This piece joins the near end of a plotter's beam to the wheels and motor that run on a rail below; 2,000 are needed a year. With the rail's axis as origin, x along it and y up, it carries 5 mm wheel axles at (±26, 15.85), lower axles on eccentrics with 7.2 mm seats at (±25.5, -15.85), a NEMA 17 motor on its outer side at (0, 32), and two 3 mm belt rollers at (±9.5, 13.75), which load their screws with 55 N at most, 11 mm from its inner face. The end of the 20 mm square beam butts on that face at (0, 65), with an M5 thread on its axis, and must stay square while up to 50 N lifts it; four 1.1 mm wires from the beam's slot at x = -8 have to be laid in with their plugs on, and the desk is at y = -26.5.

All neighbours meet two parallel faces, so a flat 3 mm plate of 6061-T6 does the job: laser cut, with the precise holes drilled, reamed and tapped in a jig.

A 67 mm wide skirt covers the axle washers and ends at y = -23, 3.5 mm above the desk. A 43 mm tower rises behind the motor to y = 76, just over the beam.

One M5 can't keep the beam from turning. Three reamed 2.98 mm holes therefore hold pressed dowels outside the beam's section: it lies on two and against the third, and the screw's clamping force holds it there when someone lifts the beam.

A hooked notch, 3.6 mm wide, opens at the top edge beside the beam. The wires drop in sideways and slip across to x = -8, so no plug has to pass a hole.

The roller threads are M3 straight into the plate. The motor covers their far side, so the screws must end inside the 3 mm; that short thread is the plate's weak spot.

The part in FreeCAD (millimetres):

```python
"""Gantry plate. x and y count from the rail's axis; z = 0 is the inner face, which looks toward the beam, and z points toward the motor."""

import math
import FreeCAD as App
import Part
from FreeCAD import Vector

CLEAR = {3: 3.4, 4: 4.5, 5: 5.5}
DOWEL_D, DOWEL_HOLE = 3, 2.98
PROFILE = 20
SLOT_MOUTH = 9.2
WHEEL_D = 15.2
WHEEL_FLAT = 5.8
WHEEL_PRELOAD = 0.05  # the eccentrics press each pair of wheels this far into the slots
WHEEL_SUNK = (SLOT_MOUTH - WHEEL_FLAT) / 2 + WHEEL_PRELOAD
AXLE_X, AXLE_Y, AXLE_HOLE = 26, PROFILE / 2 + WHEEL_D / 2 - WHEEL_SUNK, 5.1
AXLES = [(x, y) for y in (AXLE_Y, -AXLE_Y) for x in (-AXLE_X, AXLE_X)]
ECCENTRIC_SEAT = 7.2
THROW = 0.5
EDGE_BREAK = 0.3
PLATE_T, PLATE_R = 3, 2
SKIRT_W, SKIRT_BOTTOM, SKIRT_TOP, SHOULDER, TOWER_W = 67, -23, 22, 28, 43
MOTOR_Y = 32
IDLER_BORE = 3
IDLER_D = 13
IDLER_X, BELT_CLEAR = 9.5, 1  # the idlers stand between the upper wheels and hold the belt's back this far under them
IDLER_Y = AXLE_Y - WHEEL_D / 2 - BELT_CLEAR + IDLER_D / 2
IDLER_AXLES = [(x, IDLER_Y) for x in (-IDLER_X, IDLER_X)]
MOTOR_PITCH = 31
PILOT_HOLE = 22.2
BEAM_RISE = 65
GANTRY_TOP = BEAM_RISE + PROFILE / 2 + 1
SEAT_X = 6.8
SEAT_PINS = [(-SEAT_X, -(PROFILE + DOWEL_D) / 2), (SEAT_X, -(PROFILE + DOWEL_D) / 2), ((PROFILE + DOWEL_D) / 2, SEAT_X)]  # the beam lies on two dowels and against a third at each end
LEAD_X, NOTCH_X, NOTCH_W = -8, -12, 3.6  # the near motor's lead drops through a hooked notch in each plate into line with the beam's left slot; it lies still there, on tumbled edges


def upright_edges(shape):
    return [e for e in shape.Edges if abs(e.tangentAt(e.FirstParameter).z) > 0.99]


def truck_outline(top, motor_y, corner=0, wing=0):
    """A wide skirt under a tower with a NEMA 17 seat. With a wing, the skirt rises that high on one side."""
    tower = [(TOWER_W / 2, top - corner), (TOWER_W / 2 - corner, top)] if corner else [(TOWER_W / 2, top)]
    left, right = [[(SKIRT_W / 2, SKIRT_BOTTOM), (SKIRT_W / 2, high or SKIRT_TOP), (TOWER_W / 2, high or SHOULDER), *tower] for high in (0, wing)]
    points = [Vector(x, y, 0) for x, y in right + [(-x, y) for x, y in left[::-1]]]
    plate = Part.Face(Part.makePolygon(points + points[:1])).extrude(Vector(0, 0, PLATE_T))
    plate = plate.makeFillet(PLATE_R, upright_edges(plate))
    holes = [Part.makeCylinder(PILOT_HOLE / 2, PLATE_T, Vector(0, motor_y, 0))]
    for x in (-MOTOR_PITCH / 2, MOTOR_PITCH / 2):
        for y in (-MOTOR_PITCH / 2, MOTOR_PITCH / 2):
            holes.append(Part.makeCylinder(CLEAR[3] / 2, PLATE_T, Vector(x, motor_y + y, 0)))
    return plate.cut(holes)


def lead_notch(hand):
    def at(x, y):
        return Vector(hand * x, y, 0)

    r = NOTCH_W / 2
    s = r * math.sqrt(0.5)
    mouth = GANTRY_TOP + r
    edges = [
        Part.LineSegment(at(NOTCH_X - r, mouth), at(NOTCH_X - r, BEAM_RISE)),
        Part.Arc(at(NOTCH_X - r, BEAM_RISE), at(NOTCH_X - s, BEAM_RISE - s), at(NOTCH_X, BEAM_RISE - r)),
        Part.LineSegment(at(NOTCH_X, BEAM_RISE - r), at(LEAD_X, BEAM_RISE - r)),
        Part.Arc(at(LEAD_X, BEAM_RISE - r), at(LEAD_X + r, BEAM_RISE), at(LEAD_X, BEAM_RISE + r)),
        Part.LineSegment(at(LEAD_X, BEAM_RISE + r), at(NOTCH_X + r, BEAM_RISE + r)),
        Part.LineSegment(at(NOTCH_X + r, BEAM_RISE + r), at(NOTCH_X + r, mouth)),
        Part.LineSegment(at(NOTCH_X + r, mouth), at(NOTCH_X - r, mouth)),
    ]
    return Part.Face(Part.Wire([e.toShape() for e in edges])).extrude(Vector(0, 0, PLATE_T))


def drill_plate(plate, holes):
    """Holes (places, diameter, face) through a truck's plate, each with a lead-in on the face that its part comes from."""
    tools = []
    for places, d, face in holes:
        inward = Vector(0, 0, -1 if face else 1)
        for x, y in places:
            tools.append(Part.makeCylinder(d / 2, PLATE_T, Vector(x, y, 0)))
            tools.append(Part.makeCone(d / 2 + EDGE_BREAK, d / 2, EDGE_BREAK, Vector(x, y, face), inward))
    return plate.cut(tools)


def truck_holes():
    return [(AXLES[:2], AXLE_HOLE, PLATE_T), (eccentric_seats(), ECCENTRIC_SEAT, 0)]


def gantry_holes(hand):
    return truck_holes() + [([(0, BEAM_RISE)], CLEAR[5], PLATE_T), (seat_pins(hand), DOWEL_HOLE, 0)]


def seat_pins(hand):
    return [(hand * x, BEAM_RISE + y) for x, y in SEAT_PINS]


def eccentric_seats():
    return [(x - math.copysign(THROW, x), y) for x, y in AXLES[2:]]


hand = 1

plate = truck_outline(GANTRY_TOP, MOTOR_Y)
plate = plate.cut(lead_notch(hand))
notch_edges = [
    e for e in upright_edges(plate)
    if e.CenterOfMass.y > BEAM_RISE + NOTCH_W / 4 and abs(e.CenterOfMass.x - hand * NOTCH_X) < NOTCH_W / 2 + 0.1
]
plate = plate.makeFillet(NOTCH_W / 4, notch_edges)
plate = drill_plate(plate, gantry_holes(hand))
plate = plate.cut([Part.makeCylinder(IDLER_BORE / 2, PLATE_T, Vector(x, y, 0)) for x, y in IDLER_AXLES])  # M3

result = plate
Part.show(result)
```
